Patients rest a bare forearm for half an hour in the steel trough of a therapy machine, and this part makes that bearable. The trough is an arc of 66 mm radius that reaches 50 degrees to each side of its lowest line; it is 230 mm long, and both ends are rounded off over 2 mm. The hand lies on a rest 6 mm above the trough's lowest line, and the forearm should lie no more than 5 mm below that rest. A patient may lean on the pad with 150 N. It is wiped clean between patients, and 300 are needed a year.

The pad needs to be soft, wipeable and thin. Closed-cell foam does not soak up cleaning fluid. At 3 mm it brings the forearm to 3 mm below the hand rest, within the 5 mm allowed.

It is cut flat from self-adhesive sheet as a plain rectangle, about 107 mm wide, and pressed into the trough. The curve is in one direction only, so the sheet follows it without darts or a mould.

The pad reaches about 47 degrees to each side, a little short of the trough's 50. Its long edges therefore stay on the arc and are not bent over the ridges, where they would peel. It is 226 mm long, so it ends where the rounding starts and leaves the 2 mm rim bare at each end. At 228 mm, the last 1 mm at each end would lie over the rounding, where the steel falls away by up to 0.27 mm, so the foam could lift there and hold dirt that a wipe does not reach.

The part in OpenSCAD (millimetres):

```openscad
// Trough pad.

$fn = 360;

BOX_L = 230;
END_R = 2;
TROUGH_R = 66;
TROUGH_PAD_T = 3;
TROUGH_PAD_ANGLE = 47;

lip = 0.5;
width = BOX_L - 2 * END_R;  // it ends where the rounding of the trough's ends starts

// Point on an arc about the trough's axis, at an angle from its lowest point
function trough_point(r, a) = [r * sin(a), TROUGH_R - r * cos(a)];

// One face of the pad with its straight lips, towards +x (way = 1) or -x (way = -1)
function flank(r, way) =
    let (
        a = TROUGH_PAD_ANGLE,
        steps = ceil($fn * 2 * a / 360),
        run = way * lip * cos(a),
        rise = lip * sin(a)
    )
    [
        trough_point(r, -way * a) + [-run, rise],
        for (n = [0 : steps]) trough_point(r, way * a * (2 * n / steps - 1)),
        trough_point(r, way * a) + [run, rise]
    ];

// Section of the bent sheet
module trough_pad_section() {
    polygon(concat(
        flank(TROUGH_R, 1),
        flank(TROUGH_R - TROUGH_PAD_T, -1)
    ));
}

rotate([90, 0, 90])
    linear_extrude(height = width, center = true)
        trough_pad_section();
```
